A small solar toy needs the first gear of its drive, pushed by hand onto a motor shaft 0.8 mm in diameter that stands 5 mm out of the motor's face. It turns a crown gear at 4:1; that gear has 36 teeth of module 0.45 and 20° pressure angle, its axis crosses the motor's at 90°, 10.9 mm from the motor's face, and its teeth lie between radii 7.8 and 8.7 mm, with crests 1.75 mm and roots 2.85 mm from the motor's axis. It runs dry at 8,000 rpm with at most 0.07 mN·m, must not slip, and 100,000 are needed a year.

Four to one against 36 teeth means 9 teeth. So few would be badly undercut at 20°, so I shift the profile outward by 0.4 module. The tip radius is 2.6 mm and the root 1.5 mm, which leaves 0.25 mm to the crown's roots and to its crests.

The pinion is 3 mm long. Pushed on flush with the shaft's end, it reaches from 5.9 to 8.9 mm from the crown's axis and covers the whole tooth width, with 2 mm left to the motor's face.

Tooth load is only 0.07/2.0 = 0.035 N, so friction decides the material: acetal, injection moulded. A plain press bore this small would be hard to hold in a moulding. I make it 0.95 mm with three ribs, 0.2 mm wide, that stand in to 0.7 mm. They crush on the shaft and grip it without splitting the hub, whose wall is about 1 mm under the teeth. A 0.15 mm lead-in helps the shaft to start.

The part in build123d (millimetres):

```python
"""Motor pinion, its axis along z. Its end toward the motor is on z = 0, 2 mm out from the motor's face; the shaft enters there."""

import math
from build123d import *

def polar(origin, length, angle):
    return (origin[0] + length * math.cos(math.radians(angle)), origin[1] + length * math.sin(math.radians(angle)))


PRESSURE_ANGLE = 20
COARSE, FINE = 0.98, 0.45
SIDE_TEETH = (15, COARSE, -0.1, 8.35, 6.1, 0.12)
LEG_TEETH = (8, COARSE, 0.1, 4.85, 2.7, 0.12)
NOSES, ROOT_R = {SIDE_TEETH: 0.2, LEG_TEETH: 0.3}, 0.35  # the coarse teeth have round tips of this height, and round roots against cracking
MOTOR_TEETH = (9, FINE, 0.4, 2.6, 1.5, 0.0)
CRUSH, CRUSH_ROOM = 0.1, 0.15  # a smooth pin is held by crush ribs: their bite and the room between them, on the diameter
CRUSH_RIB_W = 0.2
LEAD_IN = 0.3
MOTOR_SHAFT_D = 0.8
MOTOR_PINION_L = 3.0


def turned(profile, at=(0, 0)):
    """A solid of revolution about an axis along z, from (radius, z) points."""
    with BuildPart() as solid:
        with BuildSketch(Plane.XZ):
            Polygon(*profile, align=None)
        revolve(axis=Axis.Z)
    return solid.part.moved(Location((*at, 0)))


def ribbed_section(plane, d, ribs=6, width=CRUSH_RIB_W):
    """A hole that clears a pin of diameter d, with crush ribs that bite into it; narrow ones yield before the hub can crack."""
    with BuildSketch(plane) as section:
        Circle((d + CRUSH_ROOM) / 2)
        with PolarLocations(d / 2, ribs, start_angle=90):
            Rectangle(d / 2, width, mode=Mode.SUBTRACT)
        Circle((d - CRUSH) / 2)
    return section.sketch


def ribbed_bore(at, d, start, end, lead=LEAD_IN, ribs=6):
    """A ribbed hole from start to end; its lead-in runs on up the ribs."""
    way, r = math.copysign(1, end - start), (d + CRUSH_ROOM) / 2
    with BuildPart() as hole:
        extrude(ribbed_section(Plane(origin=(*at, start)), d, ribs), amount=abs(end - start), dir=(0, 0, way))
        add(turned([(0, start), (r + lead, start), (r - CRUSH_ROOM, start + way * (lead + CRUSH_ROOM)), (0, start + way * (lead + CRUSH_ROOM))], at))
    return hole.part


def half_tooth(teeth, radius, less=0.0):
    """Half the angle of an involute tooth at a radius, in degrees; under the base circle the flank is radial."""
    count, module, shift, _, _, thinning = teeth
    alpha = math.radians(PRESSURE_ANGLE)
    base = count * module / 2 * math.cos(alpha)
    rolled = math.acos(base / max(radius, base))
    at_pitch = (module * (math.pi / 2 + 2 * shift * math.tan(alpha)) - thinning) / (count * module)
    return math.degrees(at_pitch + math.tan(alpha) - alpha - math.tan(rolled) + rolled - less / base)


def gear_outline(teeth, z=0.0, turn=0.0, less=0.0):
    """Involute teeth, one centred on the angle turn; less draws the outline in, for draft."""
    count, module, _, tip, root, _ = teeth
    root, tip = root - less, tip - less
    base = count * module / 2 * math.cos(math.radians(PRESSURE_ANGLE))
    foot = base if base > root + 0.15 else root
    shoulder = tip - NOSES.get(teeth, 0)
    with BuildSketch(Plane.XY.offset(z)) as outline:
        with BuildLine():
            for k in range(count):
                def flank(radius, side, index=k):
                    return polar((0, 0), radius, turn + 360 * index / count + side * half_tooth(teeth, radius, less))
                for side in (-1, 1):
                    ThreePointArc(flank(foot, side), flank((foot + shoulder) / 2, side), flank(shoulder, side))
                    if foot > root:
                        Line(flank(root, side), flank(foot, side))
                ThreePointArc(flank(shoulder, -1), flank(tip, 0), flank(shoulder, 1))
                Line(flank(root, 1), flank(root, -1, k + 1))
        make_face()
        if teeth in NOSES:
            fillet(outline.vertices().filter_by(lambda v: math.hypot(v.X, v.Y) < root + 0.01), ROOT_R)
    return outline.sketch


with BuildPart() as pinion:
    extrude(gear_outline(MOTOR_TEETH), amount=MOTOR_PINION_L, dir=(0, 0, 1))
    add(ribbed_bore((0, 0), MOTOR_SHAFT_D, 0, MOTOR_PINION_L, lead=0.15, ribs=3), mode=Mode.SUBTRACT)

result = pinion.part
```
